A spirit level's centre vial sits in a notch through its hollow beam. Two of your pieces close round it, one from each side. In mm: h from the milled top face into the beam, x from mid-length, z from the mid-plane.

Notch half-width: 40.7 at h 0, 32.4 at h 14.4; there ledges step in to 21.7, and it widens to 26.5 at its floor, h 22.7. Corners 3.5, ledge tips 1. Web face: z 15 beyond h 17.5, falling to z 12 at h 8.2. Keep within the beam's flanges, z 18.

The vial is 38 x 15 x 15, axis at h 11, round toward the top face. A white film, 30 x 14 and 0.15 thick, is glued on its opposite side. The vial is turned by up to 0.5° before being fixed. A 3.8 lamp with wires leaves one end; a 3.4 stub stands on the other. The bubble is read from the sides and from above.

With all tolerances your piece can sit 1.4 off its place, and nothing may stand above the milled face. 60,000 a year.

Behind its ledges the notch widens toward its floor, so a body that fills it is keyed like a dovetail and can't leave through the top face. It slides in from the side, and a lip outside stops it on the web and covers the ledges. Small beads on flank and floor take up the play and seat it on the milled floor.

The vial's pocket leaves 0.35 mm at the ends and along h, enough to turn the bare vial true before gluing: at 0.5° its ends swing 0.17 mm. Behind the film it leaves 0.2 mm at the mid-plane, but the 0.6° draft takes 0.07 mm of that at the film's edges, 7 mm out. The 0.13 mm left is just what the film's ends swing, with nothing for tolerances: the pocket must go 0.15 mm deeper toward the notch's floor. A 4.2 mm bed runs out at both ends, for the lamp and for the stub.

A funnel opens the view, 30 mm wide at the vial's axis and wider at the face. It is open toward the top face too. The tips are cut off 1.4 mm under that face.

The piece is injection moulded in ABS, cored behind its thick parts. A 2 mm peg on one side and a hole on the other let two identical pieces join, so one mould serves both.

The part in CadQuery (millimetres):

```python
"""Shroud half. Keyed in the notch, with a lip glued on the web. The halves close round the vial, which is then turned true and glued from the open side.

Drawn from the middle of the level: x along it, y toward its base, z out of its side. The milled top face lies at y = -37."""

from math import hypot, radians, tan
import cadquery as cq

LENGTH, HEIGHT, WIDTH = 610, 74, 36
CAP_L = 17.5
END, TOP, SIDE = LENGTH / 2 - CAP_L, HEIGHT / 2, WIDTH / 2
DRAFT = 0.6
GAP = 0.1
FIT = 0.15
SLANT = tan(radians(30))  # all slanted edges
BEAD_R, BEAD_GRIP = 0.5, 0.04  # crush beads take up a moulding's play in the frame
BEAD_EASE = 0.01  # keeps the flank beads clear of the notch's rounded corners
FLANGE_T, FLANGE_EDGE = 5.5, 0.8
NECK_Y, NECK_Z, CREASE_Y, WEB_Z = 28.8, 12, 19.5, 15
BEVEL = (WEB_Z - NECK_Z) / (NECK_Y - CREASE_Y)
SET_BACK = 1.4
SKIN, WALL, COVER_Y = 2.5, 1.8, 29.2
FACE_Z = WEB_Z + SKIN
LEVEL_Y = -26
VIAL_W = 15
VIAL_L = 38
SET_ROOM = 0.35  # beside a vial: it is turned true, by up to 0.5 degrees either way, before its glue cures
LED_BED = 4.2
NOTCH_X, NOTCH_H, NOTCH_R, SHROUD_EDGE_Z = 40.5, 25.5, 3.5, 15.7
SCOOP = [(8.5, 20.5, 14.5), (FACE_Z, 27.5, 19.3)]  # z, half width at the top face, height
FACET = [(7.5, 23, 12), (SIDE, 38.5, 12)]
SCOOP_LEAN, FACET_LEAN = 0.5, 1.35
SHROUD_EDGE_ANGLE, RAMP_X = 35, 43  # the top edge slopes from the tips down to the vial
SHROUD_WALL, SHROUD_FLOOR, SCOOP_WALL = 2.2, 4.4, 3.5
EAR_X, EAR_H, KEY_H = 21.5, 14.2, 22.5  # behind the shroud's lip, two ears of each web make the notch a dovetail
FLOOR_BEAD_X, FLANK_BEAD_H = 17, 17
PEG_X, PEG_H, PEG_D, PEG_L = 21.2, 20, 2, 3  # a peg of each half enters the other


def both_ways(points):
    """A half outline and its mirror image in y."""
    return points + [(x, -y) for x, y in reversed(points)]


def web_z(y):
    return WEB_Z - BEVEL * max(abs(y) - CREASE_Y, 0)


FLANGE = [(SIDE - FLANGE_EDGE, TOP), (SIDE, TOP - FLANGE_EDGE), (SIDE, TOP - FLANGE_T)]
WEB = [(NECK_Z, NECK_Y), (WEB_Z, CREASE_Y)]
COVER_FACE = [(web_z(COVER_Y) + SKIN, COVER_Y), (FACE_Z, CREASE_Y)]


def beam(quarter):
    half = both_ways(quarter)
    outline = half + [(-z, y) for z, y in reversed(half)]
    return cq.Workplane("ZY").polyline(outline).close().extrude(END, both=True)


def symmetric(half):
    """A closed outline from its right half, with heights h from the level's top face into the beam."""
    points = [(x, h - TOP) for x, h in half] + [(-x, h - TOP) for x, h in reversed(half)]
    return points + points[:1]


def trapezoid(half, height, lean, below=5):
    """An outline that stands on the level's top face."""
    return symmetric([(half + lean * below, -below), (half - lean * height, height)])


def notch():
    """The shroud's key: the dovetailed notch, less a play of 0.15 on each side."""
    outer = (NOTCH_X - SLANT * EAR_H, EAR_H)
    inner = (EAR_X, EAR_H)
    floor = (EAR_X + SLANT * (KEY_H - EAR_H), KEY_H)
    outline = cq.Sketch().polygon(symmetric([(NOTCH_X + SLANT * 14, -14), outer, inner, floor]))
    for x, h in (floor, outer):
        for s in (-1, 1):
            corner = cq.selectors.NearestToPointSelector((s * x, h - TOP, 0))
            outline = outline.reset().vertices(corner).fillet(NOTCH_R)
    return outline.reset()


def drafted(outline):
    """A solid with the outline at the side of the level, narrowing to its middle."""
    rim = outline.faces().val().outerWire()
    inner_rim = rim.offset2D(-SIDE * tan(radians(DRAFT)), "intersection")[0]
    return cq.Workplane(obj=cq.Solid.makeLoft([rim.moved(cq.Location(cq.Vector(0, 0, SIDE))), inner_rim]))


def scoop():
    """The funnel through which the level vial is read."""
    view = cq.Workplane()
    for rows, lean in (([(0, *SCOOP[0][1:])] + SCOOP, SCOOP_LEAN), (FACET, FACET_LEAN)):
        wires = [
            cq.Wire.makePolygon([cq.Vector(x, y, z) for x, y in trapezoid(half, height, lean)])
            for z, half, height in rows
        ]
        view = view.add(cq.Solid.makeLoft(wires, True))
    return view.combine()


vial_h = LEVEL_Y + TOP - VIAL_W / 2
seat_x, seat_h, seat_z = VIAL_L / 2 + SET_ROOM, vial_h + VIAL_W + SET_ROOM, VIAL_W / 2 + GAP
bulge = beam(FLANGE + COVER_FACE)
lip = cq.Sketch().polygon(trapezoid(NOTCH_X, NOTCH_H, SLANT)).vertices(">Y").fillet(NOTCH_R).reset()

# the bevel round the part that stands proud of the web
edge = (
    cq.Workplane(origin=(0, 0, SHROUD_EDGE_Z))
    .box(3 * NOTCH_X, 2 * NECK_Y, SKIN, centered=(True, True, False))
    .cut(cq.Workplane(origin=(0, 0, SHROUD_EDGE_Z)).placeSketch(lip).extrude(SKIN, taper=SHROUD_EDGE_ANGLE))
)

# the rebate behind the lip
web = beam(FLANGE + WEB).cut(drafted(notch()))

pockets = (
    cq.Sketch()
    .polygon(trapezoid(NOTCH_X - 1.2 * SHROUD_WALL, EAR_H - SHROUD_WALL, SLANT, below=-SHROUD_FLOOR))
    .polygon(trapezoid(VIAL_L / 2 + WALL, NOTCH_H, 0), mode="s")
    .polygon(trapezoid(seat_x, seat_h, 0, below=-TOP - LEVEL_Y))
)
hollow = (
    cq.Workplane()
    .placeSketch(pockets)
    .extrude(FACE_Z - SCOOP_WALL, taper=DRAFT)
    .intersect(bulge.translate((0, 0, -SKIN)))
    .cut(scoop().translate((0, 0, -SCOOP_WALL)))
)

# its chamfer reaches over the ends of the vial's round side
seat = (
    cq.Workplane()
    .placeSketch(cq.Sketch().polygon(trapezoid(seat_x, seat_h, 0, below=SET_ROOM - vial_h)))
    .extrude(seat_z, taper=DRAFT)
    .faces(">Z")
    .edges("<Y")
    .chamfer(0.55 * seat_z)
)

ramp = (RAMP_X - VIAL_L / 2) / vial_h
outline = (
    cq.Sketch()
    .polygon(
        symmetric(
            [
                (VIAL_L / 2, vial_h),
                (RAMP_X - ramp * SET_BACK, SET_BACK),
                (NOTCH_X - SLANT * SET_BACK, SET_BACK),
                (NOTCH_X - SLANT * NOTCH_H, NOTCH_H),
            ]
        )
    )
    .vertices(">Y")
    .fillet(NOTCH_R)
    .reset()
)
shroud = (
    drafted(outline)
    .intersect(bulge)
    .cut(edge)
    .cut(web)
    .cut(hollow)
    .cut(scoop())
    .cut(seat)
)

# bed for the lamp and its wires
shroud = shroud.cut(
    cq.Workplane("YZ", origin=(0, LEVEL_Y, 0)).circle(LED_BED / 2).extrude(NOTCH_X, both=True)
)

sunk = BEAD_R - BEAD_GRIP  # beads under the ears press two more on the notch's milled floor, which is the datum
flank_bead_x = EAR_X + FIT + SLANT * (FLANK_BEAD_H - EAR_H) - sunk * hypot(1, SLANT) - BEAD_EASE
beads = [(FLOOR_BEAD_X, KEY_H + FIT - sunk), (flank_bead_x, FLANK_BEAD_H)]
shroud = shroud.union(
    cq.Workplane()
    .pushPoints([(s * x, h - TOP) for s in (-1, 1) for x, h in beads])
    .circle(BEAD_R)
    .extrude(WEB_Z)
)
shroud = shroud.union(
    cq.Workplane(origin=(PEG_X, PEG_H - TOP, 0)).circle(PEG_D / 2).extrude(-(PEG_L - 2 * FIT))
)
shroud = shroud.cut(
    cq.Workplane(origin=(-PEG_X, PEG_H - TOP, 0)).circle((PEG_D + FIT) / 2).extrude(PEG_L)
)

result = shroud
```
